The motor electronics of a survey boat must stay above any water lying in the hull. Design their support.

Datum: centre of the electronics box's underside, on the hull's centreline.
- The box has four M4 foot screws at 174 mm fore and aft by 56 mm across. They are driven from above, through a hatch, and nobody can reach underneath with a spanner.
- The hull's bottom is flat, 120 mm below the datum, as far aft as 47 mm forward of it. From there it rises aft at 22 degrees.
- The flat of the bottom is 131 mm wide at 100 mm forward and 120 mm wide at 100 mm aft.

The bottom is 1.5 mm aluminium sheet and may be welded to. Box and contents weigh under 1 kg. Expect damp, salt air and the vibration of a small electric motor. 24 a year.

This is a table with two legs, made from one strip of 1.52 mm 5052-H32 with two square folds. It welds straight to the hull's bottom, and the load of under 10 N asks for nothing thicker.

The top is 200 mm long, so the foot screws are 13 mm in from each end and their nuts clear the bends. It is 110 mm wide. The forward leg is 120 mm long and stands on the flat. The after leg stands on the rising part: 147 mm x tan 22 degrees = 59 mm of rise, so it is only 61 mm long. Its sides taper to a foot 95 mm wide, which leaves 12 mm each side for the weld where the hull narrows.

Four 5.4 mm holes take self-clinching M4 nuts, pressed in from below. The screws can then be driven from the hatch with nothing to hold underneath. The laser cuts holes and taper before folding.

The part in FreeCAD (millimetres):

```python
"""Drive shelf."""

import FreeCAD as App
import Part
from FreeCAD import Vector
from math import radians, sqrt, tan

SIDES = -1, 1
SKIN = 1.52
CLINCH = {4: (5.4, 7.9, 2), 5: (6.4, 8.7, 2), 6: (8.7, 11, 4)}  # self-clinching nuts: hole, body, height
DEPTH = 270
FOREFOOT_X, FOREFOOT_R = 666, 1500
RUN_X = 1563
RUN_ANGLE = 22
HATCH_XS = (450, 1610)
SHELF_Z, SHELF_L, SHELF_W = -150, 200, 110
BOX_FEET = (174, 56)
BOX_X = HATCH_XS[1]


def keel(x):
    """Height of the inside of a hull's bottom."""
    if x < FOREFOOT_X:
        return FOREFOOT_R - sqrt(FOREFOOT_R**2 - (FOREFOOT_X - x) ** 2) - DEPTH
    return max(x - RUN_X, 0) * tan(radians(RUN_ANGLE)) - DEPTH


def grid(size):
    return [(a * size[0] / 2, b * size[1] / 2) for a in SIDES for b in SIDES]


def outline(*points):
    """A face with the given corners."""
    return Part.Face(Part.makePolygon([*points, points[0]]))


def bends(shape, x, z):
    """The edges across the shelf at x and -x, at height z."""
    return [
        e for e in shape.Edges
        if abs(e.BoundBox.YLength - SHELF_W) < 0.01
        and abs(abs(e.CenterOfMass.x) - x) < 0.01
        and abs(e.CenterOfMass.z - z) < 0.01
    ]


fore, aft = -SHELF_L / 2, SHELF_L / 2
fore_foot, aft_foot = -DEPTH - SHELF_Z, keel(BOX_X + aft) - SHELF_Z
section = [
    (aft, aft_foot), (aft, 0), (fore, 0), (fore, fore_foot),
    (fore + SKIN, fore_foot), (fore + SKIN, -SKIN), (aft - SKIN, -SKIN), (aft - SKIN, aft_foot),
]
shelf = outline(*[Vector(x, -SHELF_W / 2, z) for x, z in section]).extrude(Vector(0, SHELF_W, 0))

# inside radii of one thickness
shelf = shelf.makeFillet(2 * SKIN, bends(shelf, aft, 0))
shelf = shelf.makeFillet(SKIN, bends(shelf, aft - SKIN, -SKIN))

for s in SIDES:  # the aft leg narrows with the run
    corner = outline(
        Vector(aft - SKIN, s * SHELF_W / 2, -30),
        Vector(aft - SKIN, s * SHELF_W / 2, -DEPTH),
        Vector(aft - SKIN, s * (SHELF_W / 2 - 60), -DEPTH),
    )
    shelf = shelf.cut(corner.extrude(Vector(SKIN, 0, 0)))

for x, y in grid(BOX_FEET):
    shelf = shelf.cut(Part.makeCylinder(CLINCH[4][0] / 2, SKIN, Vector(x, y, -SKIN)))

result = shelf
Part.show(result)
```
